This wall closes the back of a nitrogen oven's chamber, a 1.2 mm liner 612.4 x 632.4 mm outside with 2.4 mm corners, at 350 °C and up to 720 Pa. From its centre, seen from the door (x, z in mm), it meets a 30 mm blower shaft in a ribbed 76.1 mm tube at (0, -60), heater necks of 1.2 mm sheet, 44 x 284 mm outside, at (±278, -50), tubes of 24 mm bore at (278, 265) and (-155, -270), sleeves of 11.8 mm bore at (-278, 170), (-278, -270), (60, 246), (-120, 246), (-40, -270), (-278, 265), (278, -270) and (-60, 130), and inside, the blower casing's sealing tape, a 16 mm tube at (-278, 265) and four 12 mm posts at (±185, -241) and (±185, 159). The bare chamber is craned in by back and front, with 85 mm free above it, below the exhaust pipe that later runs over its middle; 120 a year.

The ribs behind the wall take the blower's load, and gas pressure adds only 0.612 x 0.632 x 720 = 280 N. A flat 3 mm sheet of stainless 304 is therefore enough, and it is thick enough to weld tubes and thin necks to. The laser cuts every opening in one setting, which keeps shaft, heaters and ports in place to each other.

- **Outline:** the liner's outside size and corner radius, so the closing weld runs along an even edge.
- **Ports:** eight holes of 11.8 mm and two of 24 mm repeat the bores behind them and leave no ledge.
- **Heater openings:** 41.6 x 281.6 mm, the inside of the necks, which stand on the metal round them.
- **Shaft hole:** 34 mm, 2 mm clear all round.
- **Lifting ear:** 44 mm wide and 44 mm high, with a 14 mm hole. It is part of the sheet, so no added weld carries the lift.

The inner face stays flat for the casing's tape.

The model, in CadQuery:

```python
"""Rear wall, from its centre: x as in the brief, y up (the brief's z), and the inner face on z = 0, looking along +z to the door."""

import cadquery as cq

LINER_T = 1.2
PLATE_T = 3  # front plate and rear wall of the chamber
TAKE_OFF_X = -155
TAKE_OFF_Z = 850
LINER_W, LINER_H, CHAMBER_Z = 610, 630, 1120
CASED_W, CASED_H = LINER_W + 2 * LINER_T, LINER_H + 2 * LINER_T
EAR_W = 44
EAR_UP = 22
SHACKLE_HOLE = 14
DUCT_X = 278  # middle of the side ducts
THROAT_Z = 1366
COIL_Z = 850
COIL_PASSES = 12
PROBE_X, TAP_X, GUARD_TAP = 60, (-120, -40), (-60, 1250)  # control probe, taps at the blower's outlet and inlet, over-pressure switch
HEATER_Z = 1070
NECK = (44, 284)
KF_Z = 1385
BLOWER_Z = 1060
SHAFT_D = 30
PIPE_BEND = 20

# Places on the wall, as (x, height)
COIL_TOP = COIL_Z + (COIL_PASSES - 1) * 2 * PIPE_BEND
COIL_PORTS = [(-DUCT_X, z) for z in (COIL_TOP, COIL_Z)]
PROBE_PORT = (PROBE_X, THROAT_Z)
TAP_PORTS = list(zip((*TAP_X, -DUCT_X), (THROAT_Z, COIL_Z, KF_Z)))  # the blower's outlet and inlet, the work space
SAMPLE_PORT, GUARD_PORT = (DUCT_X, COIL_Z), GUARD_TAP
PORTS = [*COIL_PORTS, PROBE_PORT, *TAP_PORTS, SAMPLE_PORT, GUARD_PORT]
KF_PORTS = [(DUCT_X, KF_Z), (TAKE_OFF_X, TAKE_OFF_Z)]  # mapping port, exhaust take-off
BLOWER = (0, BLOWER_Z)

ear = (
    cq.Workplane("XY")
    .center(0, CASED_H / 2)
    .slot2D(2 * EAR_UP + EAR_W, EAR_W, 90)
    .extrude(-PLATE_T)
)
shackle_hole = (
    cq.Workplane("XY")
    .center(0, CASED_H / 2 + EAR_UP)
    .circle(SHACKLE_HOLE / 2)
    .extrude(-PLATE_T)
)
neck_openings = (
    cq.Workplane("XY")
    .center(0, HEATER_Z - CHAMBER_Z)
    .rarray(2 * DUCT_X, 1, 2, 1)
    .rect(NECK[0] - 2 * LINER_T, NECK[1] - 2 * LINER_T)
    .extrude(-PLATE_T)
    .edges("|Z")
    .fillet(LINER_T)
)

wall = (
    cq.Workplane("XY")
    .rect(CASED_W, CASED_H)
    .extrude(-PLATE_T)
    .edges("|Z")
    .fillet(2 * LINER_T)
    .union(ear)
    .cut(shackle_hole)
    .cut(neck_openings)
)

# Holes along the fittings, with heights measured from the floor
wall = (
    wall.copyWorkplane(cq.Workplane("XY", origin=(0, -CHAMBER_Z, 0)))
    .pushPoints([BLOWER])
    .hole(SHAFT_D + 4)  # with the motor drawn, the rotor lies in this bore and in the one at the far end of its tube
    .pushPoints(PORTS)
    .hole(11.8)
    .pushPoints(KF_PORTS)
    .hole(24)
)

result = wall
```
